A welding arm stands on this part, which joins its base joint to the table. Heights are from the table. Below are four M8 screws on a 170 mm circle and two 8 mm pins 120 mm apart, on a line 10 mm off centre toward the cable; the pad is 220 mm across. Above, at 92.7 mm, the base joint, 152 mm across, is held by a V clamp: ridge 124 mm across, neck 117, shoulder 7 mm below the face, an 86 mm pilot, and two 6 mm dowels on a 107 mm circle.

A 12 mm cable arrives along the table and rises through the centre, where a 46 mm gland plate is held from below by two M4 on a 38 mm circle. The earth core needs an M4 stud. The joint applies up to 433 N m, turning or tipping. Dust and spatter, IP54; 1,200 a year.

The tipping moment puts 433 / 0.17 = 2550 N on the worst M8, so the load must run straight from the clamp neck down to the screws. A cone does that, from 190 mm at the rim to 152 under the clamp.

Lathe and mill can reach every face, so I turn it from 6061-T6 billet and need no casting die. The inside is milled in four steps that follow the cone and leave a wall of about 6 mm at its thinnest. Bosses of 15 mm radius stay round the screws, and 22 mm ribs carry the pin holes. One pin hole is round and the other a slot along their line, which forgives the table's spacing.

Scallops open the cone above each screw for the key, and the heads sink into 14 mm seats. A 6 mm web at 78 mm height carries gland plate and earth stud. Nothing else in this arm is screwed to it, so it has no further holes. A 16 mm notch in the rim lets the cable out flat on the table. The foot is polished and left bare, so that its clamp conducts, and a toothed washer under the stud bites through the oxide.

The model, in build123d:

```python
"""Foot."""

from dataclasses import dataclass
from math import ceil, cos, radians, sin, tan
from typing import NamedTuple
from build123d import *

SHOULDER_HEIGHT = 180.7
PITCH = {2: 0.4, 2.5: 0.45, 3: 0.5, 4: 0.7, 5: 0.8, 6: 1, 8: 1.25, 10: 1.5}
CLEAR = {2: 2.4, 2.5: 2.9, 3: 3.4, 4: 4.5, 5: 5.5, 6: 6.6, 8: 8.5}
SUNK_HEAD = 8.96  # ISO 10642 M4
BEARINGS = {"6005": (25, 47, 12), "6805": (25, 37, 7), "6804": (20, 32, 7)}
LEAD = 0.5
NECK, NECK_DEPTH, RIDGE_DEPTH, RIDGE_ROOT, RIDGE_TIP = 7, 17.5, 14, 3.5, 2.2  # V flange with 20 degree flanks
DOWEL = 6
DOWEL_LENGTH = 14
DOWEL_DEPTH = 22.5
LIP, LIP_BORE, LIP_GAP, LIP_SCREWS, LIP_SCREW_AT, LIP_SINK = 10.5, 41, 1, 8, 5.1, 0.35
BAND_SEAT = 1
FLANGE = 11.5
TUBE_WALL = 1.5
INNER_SEAL = 4
SEAL_WIDTH = 4
HUB_LIP = 1.5
PLATE_SPIGOT = 2
WAVE_SPRING = 1
RETAINER = 1.5
RETAINER_SUNK = 1
NOSE_STEP = 1
STAR = 2
BRAKE_AT = 1
FRICTION_WASHER = 1
GUIDE_GAP = 1
ENCODER_GAP = 1.3
BOARD_POST = 16


@dataclass(eq=False)
class Joint:
    """One size of joint. Z runs from the output to the lid, X out of the side port; the origin is where the two cross."""

    name: str
    radius: float
    wall: float
    end: float  # the housing's face at the output
    shoulder: float  # where the side port's full diameter ends
    blend: float  # centre-line radius of the sweep from barrel to port
    port_bore: float
    seam: float  # the lid's lower edge on the axis
    slope: float
    top: float
    lid_edge: float
    posts: tuple  # radius, count, first angle
    lid_posts: tuple  # the length of each above the board
    gear: tuple  # catalogue size; radii of outer ring, circular spline and teeth
    gear_heights: tuple  # circular spline, bearing, brim
    gear_screws: tuple  # thread, count, outer radius and length, inner radius and length
    bulkhead: float
    bearing: str
    waves: int  # of the washer under the front bearing
    seal: float
    shaft: tuple  # radii of bush seat, end seats and rotor seat
    motor: tuple  # radii of stator and air gap, stack, end windings
    plate: tuple  # thickness, thread
    star: float
    grams: tuple  # gear, stator, rotor
    rating: tuple  # at the output: N m without end, N m peak, degrees a second
    motor_torque: tuple  # N m without end and peak
    amps: float  # in each phase, at the rated output
    disc: tuple  # the brake's disc spring: across, bore, thick, free height, fitted height
    solenoid: float  # its length
    plugs: tuple  # where the cables from the hollow shaft, the side port, the motor and the brake plug in
    slug: tuple = ()  # its place under the bridge
    clamped: bool = True

    def __post_init__(self):
        self.mate = self.end - (NECK if self.clamped else LIP + LIP_GAP)
        self.port = self.shoulder + (NECK if self.clamped else 0)
        self.spline = self.mate + FLANGE
        self.race = self.spline + self.gear_heights[0]
        self.brim = self.race + self.gear_heights[1]
        self.seat = self.brim + self.gear_heights[2]
        self.journal, self.bearing_seat, self.bearing_width = (size / part for size, part in zip(BEARINGS[self.bearing], (2, 2, 1)))
        self.spring_seat = self.seat + SEAL_WIDTH + HUB_LIP
        self.front_bearing = self.spring_seat + WAVE_SPRING
        self.hub = self.front_bearing + self.bearing_width
        self.stator = self.hub + 1
        self.sleeve = self.stator + self.motor[2] + self.motor[3] + PLATE_SPIGOT + 1
        self.deck = self.sleeve + self.plate[0]
        self.retainer = self.deck - RETAINER_SUNK - RETAINER
        self.rear_bearing = self.retainer - self.bearing_width
        self.plate_hub = self.rear_bearing - HUB_LIP
        self.cam_top = self.race + 8
        self.nose, self.nose_end = self.shaft[1] - NOSE_STEP, self.spline - INNER_SEAL + LEAD
        self.brake = self.deck + BRAKE_AT
        self.brake_seat = self.brake - LEAD
        self.washer = ceil(self.disc[0] / 2)
        self.brake_clip = self.brake + 2 * FRICTION_WASHER + STAR + self.disc[4]
        self.board = self.deck + BOARD_POST
        self.encoder = self.board - ENCODER_GAP
        self.shaft_end = self.board - 4.2
        self.output_ring = self.shaft_end + LEAD
        self.guide = self.star + GUIDE_GAP
        self.retainer_screws = self.guide - 3
        self.lid_standoffs = dict(zip(("short lid standoff", "lid standoff", "long lid standoff"), sorted(set(self.lid_posts))))
        self.inside = self.radius - self.wall
        self.tube = self.shaft[0] - 1
        self.way = self.tube - TUBE_WALL
        self.plate_screws = self.motor[0] + self.plate[1] + 2


LARGE = Joint("Large", radius=76, wall=4.5, end=-81, shoulder=81, blend=80, port_bore=43, seam=57, slope=18, top=95, lid_edge=11,
              posts=(66, 6, 30), lid_posts=(35, 30, 25, 25, 30, 35),
              gear=(32, 71, 55, 40.6), gear_heights=(14, 24.4, 3.6), gear_screws=(5, 12, 66, 35, 49, 30), bulkhead=9,
              bearing="6005", waves=6, seal=17.5, shaft=(9, 11, 15), motor=(50, 30, 32, 8), plate=(6, 4), star=30,
              grams=(2940, 1150, 440), rating=(281, 433, 120), motor_torque=(3.5, 8), amps=14, disc=(45, 22.4, 1, 2.3, 1.3),
              solenoid=19, plugs=((-36, 0), (48, 20.5), (44, -37), (-37, 42.5)), slug=(13, -45))
FOOT_RADIUS, FOOT_RIM, FOOT_CONE, FOOT_BOLTS, FOOT_PINS = 95, 22, 78, 85, (10, 60)
FOOT_TOP = SHOULDER_HEIGHT + LARGE.mate
SCALLOP_ROOT, SCALLOP_ANGLE = 8, 38
FOOT_BORE, FOOT_CEILING, FOOT_WEB = 48, 78, 6
BOLT_BOSS, PIN_BOSS, POCKET_CORNER = 15, 11, 11  # radii
POCKET_STEPS = ((86, 26), (81, 44), (76, 60), (60, FOOT_CEILING))  # radius and depth
CABLE_NOTCH = 16
GLAND_SCREWS = 19
GLAND_HOLE = 22
EARTH_AT = (17, 0)
UP, DOWN = (Align.CENTER, Align.CENTER, Align.MIN), (Align.CENTER, Align.CENTER, Align.MAX)
FLIP = Rot(180, 0, 0)


class Holes(NamedTuple):
    """Like holes; each place lies in the mouth with Z pointing out. kind: drill, flat, ream, bore or tap."""

    places: list
    d: float
    depth: float
    kind: str = "drill"
    through: bool = True
    sink: float = 0
    pitch: float = 0


def polar(radius, angle, z=0):
    return radius * cos(radians(angle)), radius * sin(radians(angle)), z


def spaced(count, first=0):
    return [first + 360 * k / count for k in range(count)]


def on_circle(radius, angles, z, down=False):
    return [Pos(polar(radius, angle, z)) * (FLIP if down else Pos()) for angle in angles]


def along_x(x):
    return Location(Plane((x, 0, 0), x_dir=(0, 0, 1), z_dir=(1, 0, 0)))


def radial(radius, angles, z):
    return [Pos(0, 0, z) * Rot(0, 0, angle) * along_x(radius) for angle in angles]


def moved(frame, holes):
    return holes._replace(places=[frame * place for place in holes.places])


def outline(corners):
    """A closed outline; a third number rounds that corner."""
    with BuildSketch() as sketch:
        Polygon(*[corner[:2] for corner in corners], align=None)
        for a, b, *radius in corners:
            if radius:
                fillet(sketch.vertices().sort_by_distance((a, b, 0))[0], radius[0])
    return sketch.sketch


def spin(profile, frame=Pos(), mode=Mode.ADD, arc=360):
    """Revolves a profile of (radius, z) about the frame's Z."""
    revolve(frame * (Plane.XZ * outline(profile)), frame.z_axis, arc, mode=mode)


def lifted(profile, z, way=1):
    return [(r, z + way * h, *rest) for r, h, *rest in profile]


def drill(*sets):
    for holes in sets:
        pitch = holes.pitch or PITCH.get(holes.d)
        if holes.sink:
            with Locations(*[place * Pos(0, 0, 1) for place in holes.places]):
                Cone(0.5, holes.sink / 2 + 1, holes.sink / 2 + 0.5, align=DOWN, mode=Mode.SUBTRACT)
        with Locations(*holes.places):
            Cylinder(holes.d / 2, holes.depth, align=DOWN, mode=Mode.SUBTRACT)
            if holes.kind == "tap" and not holes.through:
                Cylinder(round(holes.d - pitch + 0.01, 1) / 2, holes.depth + 2 * pitch, align=DOWN, mode=Mode.SUBTRACT)


def v_flange(j):
    """From the shoulder to the mating face."""
    neck, ridge = j.radius - NECK_DEPTH, j.radius - RIDGE_DEPTH
    return [(neck, -NECK), (neck, -RIDGE_ROOT), (ridge, -RIDGE_TIP), (ridge, 0)]


def port_inside(j, depth):
    mouth = [(j.port_bore + LEAD, 0), (j.port_bore, -LEAD)] if j.clamped else [(LIP_BORE + LEAD, LIP), (LIP_BORE, LIP - LEAD), (LIP_BORE, 0), (j.port_bore, 0)]
    return [*mouth, (j.port_bore, -depth)]


def dowel_places(j, down=False):
    return on_circle(j.radius - DOWEL_DEPTH, (90, 270), 0, down)


def lip_places(radius):
    return radial(radius, spaced(LIP_SCREWS, 180 / LIP_SCREWS), LIP_SCREW_AT)


def socket_holes(j):
    if j.clamped:
        return Holes(dowel_places(j), DOWEL + 0.03, DOWEL_LENGTH / 2 + 1, "ream", False)
    return Holes(lip_places(j.radius - BAND_SEAT), CLEAR[4], 5, sink=SUNK_HEAD + 2 * LIP_SINK)


def foot_profile():
    floor, gland = FOOT_CEILING + FOOT_WEB, GLAND_HOLE / 2
    return [(gland, FOOT_CEILING), (FOOT_BORE, FOOT_CEILING), (FOOT_BORE, 0), (FOOT_RADIUS - 1, 0), (FOOT_RADIUS, 1), (FOOT_RADIUS, FOOT_RIM, 6),
            (LARGE.radius, FOOT_CONE, 20), (LARGE.radius, FOOT_TOP - NECK), *lifted(v_flange(LARGE) + port_inside(LARGE, FOOT_TOP - floor), FOOT_TOP), (gland, floor)]


def scallop():
    tip, out = FOOT_BOLTS - SCALLOP_ROOT / sin(radians(SCALLOP_ANGLE)), FOOT_RADIUS + 12
    half = (out - tip) * tan(radians(SCALLOP_ANGLE))
    return [(tip, 0, SCALLOP_ROOT), (out, -half), (out, half)]


def foot_pin_place(side):
    """X points away from the axis."""
    at = FOOT_PINS[0], side * FOOT_PINS[1], 0
    return Location(Plane(at, x_dir=at))


def foot_pocket(radius):
    """It leaves a boss round each bolt and a rib for each locating pin."""
    with BuildSketch() as pocket:
        Circle(radius)
        with PolarLocations(FOOT_BOLTS, 4, 45):
            Circle(BOLT_BOSS, mode=Mode.SUBTRACT)
        with Locations(*[foot_pin_place(side) * Pos(FOOT_RADIUS / 2, 0) for side in (1, -1)]):
            SlotCenterToCenter(FOOT_RADIUS, 2 * PIN_BOSS, mode=Mode.SUBTRACT)
        fillet([corner for corner in pocket.vertices() if abs(Vector(corner).length - radius) < 0.01 and abs(corner.Y) > 0.01], POCKET_CORNER)
    return pocket.sketch


def pin_slot():
    with BuildSketch() as slot, Locations(FOOT_PINS):
        SlotCenterToCenter(2, 8, rotation=90)
    return slot.sketch


def gland_screw_places(z):
    return on_circle(GLAND_SCREWS, (120, 300), z, True)


def foot_holes():
    bolts = on_circle(FOOT_BOLTS, spaced(4, 45), FOOT_RIM)
    return [Holes(on_circle(FOOT_BOLTS, spaced(4, 45), 0, True), CLEAR[8], FOOT_RIM), Holes(bolts, 14, 8, "flat", False),
            Holes([foot_pin_place(-1) * FLIP], 8, 10, "ream", False), Holes(gland_screw_places(FOOT_CEILING), 4, FOOT_WEB, "tap"),
            Holes([Pos(*EARTH_AT, FOOT_CEILING + FOOT_WEB)], 4, FOOT_WEB, "tap"), moved(Pos(0, 0, FOOT_TOP), socket_holes(LARGE))]


with BuildPart() as foot:
    spin(foot_profile())
    for angle in spaced(4, 45):
        extrude(Pos(0, 0, FOOT_RIM) * Rot(0, 0, angle) * outline(scallop()), FOOT_TOP, mode=Mode.SUBTRACT)
    for radius, depth in POCKET_STEPS:
        extrude(foot_pocket(radius), depth, mode=Mode.SUBTRACT)
    extrude(pin_slot(), 10, mode=Mode.SUBTRACT)
    with Locations((FOOT_RADIUS, 0, 0)):
        Box(30, CABLE_NOTCH, CABLE_NOTCH, align=UP, mode=Mode.SUBTRACT)
    drill(*foot_holes())

result = foot.part
```
